This is one of the two levers of a plier-type hole punch. It carries the turret and one handle. Datum: pivot axis, x and y in mm, seen from the front.

- Turret centre (-27.2, 40.3): hub 27.5 in diameter, 11.06 wide, on a 13.85 journal at each side.
- Pivot: the other lever, 13.5 wide, swings 23.5° here. Rivet 4.8 in diameter, stepped to 4 at the back.
- Open, the other lever's rounded shoulders must stop at (9.7, 8.9).
- Front only: M2.5 screw at (-5.1, 15.1). A click spring's nose, 2.8 wide with a 1.6 radius, enters at (-16.6, 44.4).
- Back only: 3 mm stud stem at (17.7, -24.7).

The fingers press 300 N at 95 mm from the pivot, on a handle running down at about -40°. The turret then pushes back with 635 N at 56.5°. It must not stay bent. Damp drawer, bare hands, 100,000 a year.

The lever must hold a narrow turret, straddle a wider lever and take 635 N, so I fold it from 1.52 mm C45 sheet into a channel 14.5 mm wide. That puts the cheeks 11.46 mm apart, 0.2 mm clear of the hub each side. Around the pivot a second die sets the walls out by 1.22 mm each, to 13.9 mm inside. Keeping that step shallower than the sheet limits the bending it adds. I still expect about 500 MPa there, so the lever is hardened to 45 HRC, then nickel plated.

Above the pivot the walls step in again, and their lips catch the other lever's shoulders as the stop. The notch below the lips has a 3 mm radius to spare its root.

The bearing holes are 14 mm. The pivot hole is 5 mm in front and 4 mm at the back, where the rivet's shoulder seats. A 5.6 mm window admits the spring's nose. Diamonds coined 0.2 mm deep give the fingers grip.

The part in CadQuery (millimetres):

```python
"""Turret lever."""

import cadquery as cq
from math import acos, atan2, cos, degrees, radians, sin

SHEET, PLAY, PIVOT_HOLE, PIVOT_TAIL_HOLE = 1.52, 0.2, 5, 4
BEND_R = 2.5 * SHEET  # outside; the tightest that C45 takes
CORNER_R = 0.8
GRIP_COUNT, GRIP_PITCH, GRIP_ROW, GRIP_DEPTH, DIAMOND = 10, 5.5, 1.9, 0.2, (2, 1.3)  # the diamonds end on the shoulder, where the die lets go
BEYOND = 110  # a channel runs on past its trim line
ANVIL_LEVER_W = 13.5
TURRET_LEVER_W = 14.5  # keeps the offsets shallower than the sheet, which spares the neck
JOINT_W = ANVIL_LEVER_W + 2 * (PLAY + SHEET)
OFFSET_SLOPE, OFFSETS, OFFSET_FROM = 10, (-13.5, -10.5, 7.4, 9.4), -15
TURRET_BACK, TURRET_BACK_R = [(90, -102), (33, -54), (0.5, -19.5), (-55, -9.5), (-55, 70)], [100, 4, 10]
TURRET_EDGE = [(81, -97), (84, -89.5), (82.5, -83), (78.5, -77), (67.5, -67.5), (47, -50.5), (28, -31.5), (22, -22.5), (16.5, -13), (12, -2.5), (8.2, 7)]
NOTCH, NOTCH_R = (9.3, 5.9), 3  # its upper lip stops the opening handle; round, to ease the stress at its root
NECK_BACK = [(11, 7), (4, 17), (-1.5, 26), (-8, 33.5), (-10.5, 38.5), (-11.5, 44), (-13.5, 48), (-19.5, 52)]
NECK_FRONT = [(-25.5, 25), (-20, 22.5), (-15.5, 19), (-12.5, 14.5), (-11, 7), (-11, 0), (-10, -5.5), (-6.3, -11), (-0.5, -16.5)]
WEB_END, FORK_R = (0.5, -22), 6
CHEEK_R, CHEEK_ARC, WINDOW_D = 14.3, (75, 165), 5.6
BEARING_HOLE, TURRET_GRIP = 14, (22, 2)
TURRET_REACH = 48.6
TURRET_ANGLE = 114
CLICK_R = 11.4
LEAF_SCREW = (-2.4, 15.8)
SCREW_D = 2.5
LATCH_RIVET_HOLE = 3
STUD_AT = (17.7, -24.7)


def polar(r, angle):
    return cq.Vector(r * cos(radians(angle)), r * sin(radians(angle)), 0)


def turned(point, angle):
    v = cq.Vector(point)
    return polar(v.Length, degrees(atan2(v.y, v.x)) + angle)


TURRET_AT = polar(TURRET_REACH, TURRET_ANGLE)
TO_SCREW = cq.Vector(LEAF_SCREW) - TURRET_AT
WINDOW_ANGLE = degrees(atan2(TO_SCREW.y, TO_SCREW.x) + acos(CLICK_R / TO_SCREW.Length))  # the click spring lies square to the hub's radius through its nose
WINDOW_AT = TURRET_AT + polar(CLICK_R, WINDOW_ANGLE)


def rounded(corners, inset, kind="arc"):
    """A face from its corners (x, y, radius), drawn in by the inset."""
    face = cq.Face.makeFromWires(cq.Wire.makePolygon([cq.Vector(*c[:2]) for c in corners], close=True))
    for x, y, radius in corners:
        if radius:
            corner = min(face.Vertices(), key=lambda v: (v.Center() - cq.Vector(x, y)).Length)
            face = face.fillet2D(radius, [corner])
    outline = face.outerWire()
    return cq.Sketch().face(outline.offset2D(-inset, kind)[0] if inset else outline)


def diamond(size):
    x, y = size * DIAMOND[0], size * DIAMOND[1]
    return [(x, 0), (0, y), (-x, 0), (0, -y)]


def grip(back, start, rows, width):
    """The diamonds coined into a handle's back: from a length along it, in so many staggered rows to each side."""
    pit = (
        cq.Workplane(origin=(0, 0, -GRIP_DEPTH))
        .polyline(diamond(0.4)).close()
        .workplane(offset=2 * GRIP_DEPTH)
        .polyline(diamond(1.2)).close()
        .loft(ruled=True)
        .val()
    )
    begin, end = cq.Vector(back[0]), cq.Vector(back[1])
    handle = cq.Location(cq.Plane(begin, end - begin, (0, 0, 1)))
    flat, pits = width / 2 - BEND_R, []
    for row in range(-rows, rows + 1):
        across = row * GRIP_ROW
        level = max(-flat, min(across, flat))
        bend = (across - level) / BEND_R  # the outer rows lie on the bends
        y, z = BEND_R * (cos(bend) - 1), level + BEND_R * sin(bend)
        for k in range(GRIP_COUNT - row % 2):
            x = start + (k + row % 2 / 2) * GRIP_PITCH
            spot = cq.Location(cq.Plane((x, y, z), (1, 0, 0), (0, cos(bend), sin(bend))))
            pits.append(pit.moved(handle * spot))
    return cq.Compound.makeCompound(pits)


def turret_channel(inset):
    """The outside of the turret lever's channel or, with an inset, its inside."""
    start, end = TURRET_BACK[0], TURRET_BACK[-1]
    corners = [(x, y, radius) for (x, y), radius in zip(TURRET_BACK, [0, *TURRET_BACK_R, 0])]
    corners += [(BEYOND, end[1], 0), (BEYOND, start[1], 0)]
    half = TURRET_LEVER_W / 2 - inset
    return (
        cq.Workplane(origin=(0, 0, -half))
        .placeSketch(rounded(corners, inset))
        .extrude(2 * half)
        .faces("|Z").edges()
        .filter(lambda e: e.Center().x < start[0] and e.Center().y < end[1] - 2 * SHEET)
        .fillet(BEND_R - inset)
    )


def turret_form(inset):
    """The channel with its joint plates set out."""
    wall, plate, low, high = TURRET_LEVER_W / 2, JOINT_W / 2, OFFSETS[0] - BEND_R, OFFSETS[-1] + BEND_R
    side = [(low, wall, 0), *zip(OFFSETS, (wall, plate, plate, wall), (BEND_R - SHEET, BEND_R, BEND_R, BEND_R - SHEET)), (high, wall, 0)]
    corners = [(y, -z, radius) for y, z, radius in side] + side[::-1]
    pad = (
        cq.Workplane("YZ", origin=(OFFSET_FROM + inset, 0, 0))
        .placeSketch(rounded(corners, inset, "intersection"))
        .extrude(BEYOND - OFFSET_FROM - 2 * inset)
    )
    return turret_channel(inset).union(pad)


def turret_grip():
    return grip(TURRET_BACK[:2], *TURRET_GRIP, TURRET_LEVER_W)


hub = turned(TURRET_AT, OFFSET_SLOPE)
cheek_from, cheek_to = CHEEK_ARC[0], CHEEK_ARC[0] + CHEEK_ARC[1]
cheek = [hub + polar(CHEEK_R, angle) for angle in (cheek_from, (cheek_from + cheek_to) / 2, cheek_to)]
back_tangent = (cq.Vector(NECK_BACK[1]) - cq.Vector(NECK_BACK[0])).normalized()
front_tangent = (cq.Vector(NECK_FRONT[-1]) - cq.Vector(NECK_FRONT[-2])).normalized()

side = (
    cq.Workplane()
    .spline(TURRET_EDGE)
    .lineTo(*NECK_BACK[0])
    .spline([*NECK_BACK[1:], cheek[0]], tangents=[back_tangent, polar(1, cheek_from + 90)], scale=False, includeCurrent=True)
    .threePointArc(cheek[1], cheek[2])
    .spline(NECK_FRONT, tangents=[polar(1, cheek_to + 90), front_tangent], scale=False, includeCurrent=True)
    .lineTo(*WEB_END)
    .lineTo(WEB_END[0], -BEYOND)
    .close()
    .extrude(2 * JOINT_W)
    .translate((0, 0, -JOINT_W))
)
notch = cq.Workplane(origin=(0, 0, -JOINT_W)).moveTo(*NOTCH).circle(NOTCH_R).extrude(2 * JOINT_W)
holes = (
    cq.Workplane(origin=(0, 0, -JOINT_W))
    .moveTo(hub.x, hub.y).circle(BEARING_HOLE / 2)
    .moveTo(0, 0).circle(PIVOT_TAIL_HOLE / 2)
    .extrude(2 * JOINT_W)
)
side = (
    side.cut(notch)
    .edges(cq.selectors.BoxSelector((0, 0, -1), (BEYOND, BEYOND, 1))).fillet(CORNER_R)
    .edges(cq.selectors.NearestToPointSelector((*NECK_FRONT[-1], 0))).fillet(FORK_R)
    .cut(holes)
)

lever = turret_form(0).cut(turret_form(SHEET)).intersect(side)
for at, size in (((0, 0), PIVOT_HOLE), (WINDOW_AT, WINDOW_D), (LEAF_SCREW, SCREW_D)):
    lever = lever.cut(cq.Workplane(origin=turned(at, OFFSET_SLOPE)).circle(size / 2).extrude(JOINT_W))
lever = lever.cut(cq.Workplane().moveTo(*STUD_AT).circle(LATCH_RIVET_HOLE / 2).extrude(-JOINT_W))
lever = lever.cut(turret_grip())

result = lever
```
